- Leads a fan's air through the fins of a hot end, and carries the fan. It comes off by hand, without tools.
- Datum: the hot end's axis, at the height of the fan's axis.
- Fan: 30 mm square, screw holes 24 mm apart, outlet face 15.4 mm from the datum, opening 27.6 mm across. Its 2.2 mm tapping screws reach 5 mm past that face. It runs whenever the metal block below is hot.
- Fins: eleven, 22.3 mm across, 1 thick and 2.5 apart, the lowest underside at -13.
- Above: a plastic base with its underside at 14.4. A dovetail groove in it, 4.7 mm wide at the mouth, 7.4 inside and about 2 deep, opens toward the fan at 14 mm and ends at 6.5 mm from the axis.
- Below: a metal block at 250 °C, 16 mm wide, top at -16.1, reaching from 4.5 mm behind the axis to 15.5 toward the fan.
- It must sit square and not work loose in rapid travel.
- 150 a year.

Two needs settle the material: it sits just over a 250 °C block, and it must spring. Sintered PA12 does both, and the powder supports the hollow duct while it is built. It melts at about 180 °C, so it bears the block only across the gaps given below and with the fan running.

Two jaws, 1.2 mm thick at their thinnest and 1.4 mm in their straight arms, reach 28° past the fins' middle and snap over them. They are drawn 0.8 mm nearer to the fan than the fins let them lie, so each tip keeps 0.4 mm of preload and nothing rattles. They stand free for 16 mm, from their tips to roots 10 mm in front of the axis, which gives them length to bend. Ribs of 1.3 mm in the fins' 1.5 mm gaps fix the height.

A dovetail on top slides into the base. It keeps the shroud square and lets it go on one way up only.

The air passage narrows from a 26 mm circle at the fan to 24 mm wide at the jaws' roots, and the jaws close in from there to the fins' 22.3 mm. Between the roots and the fins' middle the duct has no floor beside the fins, so some air is lost downward: about 26 mm² lie open on each side, against 200 mm² between the fins. Over the block the floor is arched, 19 mm wide, and stays 3.7 mm above it; the arch's lower edges pass 1.9 mm from the block's corners.

The model, in build123d:

```python
"""Fan shroud. About the heat sink's axis, with z = 0 on the fan's axis."""

import math
from build123d import *

BODY_D = 28
FILAMENT_Y = BODY_D / 2
SINK_Z = 19.6
FIN_D = 22.3
FIN_T = 1
FIN_PITCH = 2.5
FAN_S = 30
FAN_P = 24
FAN_BORE = 27.6
FAN_Y = 29.4
FAN_Z = 32.6
FAN_PILOT = 1.7
SHROUD_H, SHROUD_FLANGE, SHROUD_WALL, SHROUD_WRAP, SHROUD_CREASE = 29.2, 3.1, 1.2, 32, 24
SHROUD_THROAT, JAW_ROOT, JAW_RIB, JAW_RIB_H, JAW_RIB_GAPS = 22, 10, 0.9, 1.3, (1, 8)
JAW_SET = 0.8  # the jaws are drawn so much nearer to the fan than the fins let them lie: 0.4 of preload at each tip
ARCH_W, ARCH_H = 19, 2.6  # the floor stands 3.7 over the heater block, with some of the fan's air under it
KEY_NECK = 4
KEY_W = 7
KEY_H = 2
KEY_L = 4.5


def polar(r, angle):
    return r * math.cos(math.radians(angle)), r * math.sin(math.radians(angle))


def depth(y):
    """The upright plane at y; an extrusion from it runs toward -y, away from the fan."""
    return Plane.XZ.offset(-y)


def both_sides(points):
    """A symmetric outline from its right half."""
    return points + [(-x, z) for x, z in reversed(points)]


def dovetail(play=0):
    """The shroud's key, standing on z = 0."""
    with BuildSketch(mode=Mode.PRIVATE) as key:
        Polygon(*both_sides([(KEY_NECK / 2 + play, 0), (KEY_W / 2 + play, KEY_H), (KEY_W / 2 + play, KEY_H + 0.2 + play)]), align=None)
    return key.sketch


face, grip = FAN_Y - FILAMENT_Y, FIN_D / 2
outer, floor = (grip + SHROUD_WALL) / math.cos(math.radians(SHROUD_CREASE / 2)), ARCH_H - FAN_S / 2
flare = (FAN_S / 2 - outer) / (face - SHROUD_FLANGE - JAW_SET)
jaw = [(x, y + JAW_SET) for x, y in (polar(grip + SHROUD_WALL, -SHROUD_WRAP), polar(outer, -SHROUD_CREASE), (outer, 0))]
# air passage from the 30 mm fan to the fins
with BuildPart(mode=Mode.PRIVATE) as passage:
    with BuildSketch(depth(face)):
        Circle(FAN_BORE / 2 - 0.8)
    with BuildSketch(depth(4)):
        Ellipse(SHROUD_THROAT / 2, FAN_BORE / 2 - 0.8)
    loft()
    split(bisect_by=Plane.XY.offset(floor + SHROUD_WALL))
with BuildPart() as shroud:
    with BuildSketch(Plane.XY.offset(-FAN_S / 2)):
        Polygon((0, JAW_SET), *both_sides([*jaw, (FAN_S / 2, face - SHROUD_FLANGE), (FAN_S / 2, face)]), align=None)
        # the jaws draw the saddle onto the fins, and stand free up to their roots, so that they can spring
        with BuildSketch(mode=Mode.PRIVATE) as fins:
            Circle(grip)
            with Locations((0, JAW_SET)):
                Circle(grip, mode=Mode.INTERSECT)
            Polygon(*both_sides([(grip, JAW_SET), (grip + flare * (JAW_ROOT - JAW_SET), JAW_ROOT)]), align=None)
            Polygon(*both_sides([(grip - 1, -JAW_SET), (grip - 0.03, 0), (grip, JAW_SET)]), align=None)
        add(fins.sketch, mode=Mode.SUBTRACT)
        with Locations((0, JAW_SET)):
            with Locations(polar(grip + SHROUD_WALL / 2, -SHROUD_WRAP), polar(grip + SHROUD_WALL / 2, 180 + SHROUD_WRAP)):
                Circle(SHROUD_WALL / 2)  # round tips lead the jaws over the fins
    extrude(amount=SHROUD_H)
    # ribs in the jaws lie between the fins, alike above and below the fan's axis
    for gap in JAW_RIB_GAPS:
        with BuildSketch(Plane.XY.offset(SINK_Z - FAN_Z + gap * FIN_PITCH + (FIN_PITCH + FIN_T) / 2)):
            with Locations((0, JAW_SET)):
                Circle(grip + SHROUD_WALL / 2)
                Circle(grip - JAW_RIB, mode=Mode.SUBTRACT)
                Rectangle(FAN_S, polar(grip, SHROUD_WRAP)[1], align=(Align.CENTER, Align.MAX), mode=Mode.INTERSECT)
        extrude(amount=JAW_RIB_H / 2, both=True)
    add(passage.part, mode=Mode.SUBTRACT)
    # arch over the heater block, and dovetail
    with Locations((0, face, floor)):
        Box(ARCH_W, face, ARCH_H, align=(Align.CENTER, Align.MAX, Align.MAX), mode=Mode.SUBTRACT)
    with BuildSketch(depth(BODY_D - FILAMENT_Y)):
        with Locations((0, SHROUD_H - FAN_S / 2)):
            add(dovetail())
    extrude(amount=KEY_L)
    with BuildSketch(depth(face)):
        with GridLocations(FAN_P, FAN_P, 2, 2):
            Circle(FAN_PILOT / 2)
    extrude(amount=face - JAW_ROOT, mode=Mode.SUBTRACT)

result = shroud.part
```
